- Keeps hands and dropped screws out of a lift's drive from above, while staff can still watch it run.
- Datum: outer face of the motor plate (x 0) and the frame's centre line (y 0).
- It lies on the tops of two end plates, level with each other: x 0 to 19 and x 258 to 275. The narrower plate is 126 wide.
- M5 threads in both plates: x 9.5 and 266.5, y ±32.
- Two 17 mm rods run between the plates at y ±53, their tops 1.5 mm below the guard's seat.
- Load: a hand leaning on it.
- Taken off for greasing.
- Yearly need: 200, for clean-room air.

The guard must be clear and must not shatter when someone leans on it, which points to polycarbonate rather than acrylic. It is cut from flat 3 mm sheet, with no bends.

It is 275 mm long, flush with both plates' outer faces, and 118 wide, 4 mm inside the narrower plate on each side. Over a free span of 239 mm, a sheet this thin bends easily. That is acceptable because the rods lie 1.5 mm beneath it near both edges and catch it, so no rib or thicker sheet is needed.

Four 5.5 mm holes give the M5 screws 0.5 mm of play for tolerances and for the plastic's greater growth with heat. Corners have a radius of 1 mm.

The part in CadQuery (millimetres):

```python
"""Top guard."""

import cadquery as cq

CLEARANCE = {3: 3.4, 4: 4.5, 5: 5.5, 6: 6.6, 8: 9}
PLATE_T = 19
FLANGE_X = 258
FLANGE_T = 17
GUARD_T = 3
TOP_GUARD_W = 118
GUARD_R = 1
GUARD_SCREW_Y = (-32, 32)

TOP_GUARD_SCREWS = [(x, y) for x in (PLATE_T / 2, FLANGE_X + FLANGE_T / 2) for y in GUARD_SCREW_Y]

guard = (
    cq.Workplane("XY")
    .box(FLANGE_X + FLANGE_T, TOP_GUARD_W, GUARD_T, centered=(False, True, False))
    .edges("|Z")
    .fillet(GUARD_R)
)
guard = (
    guard.copyWorkplane(cq.Workplane("XY", origin=(0, 0, GUARD_T)))
    .pushPoints(TOP_GUARD_SCREWS)
    .hole(CLEARANCE[5])
)

result = guard
```
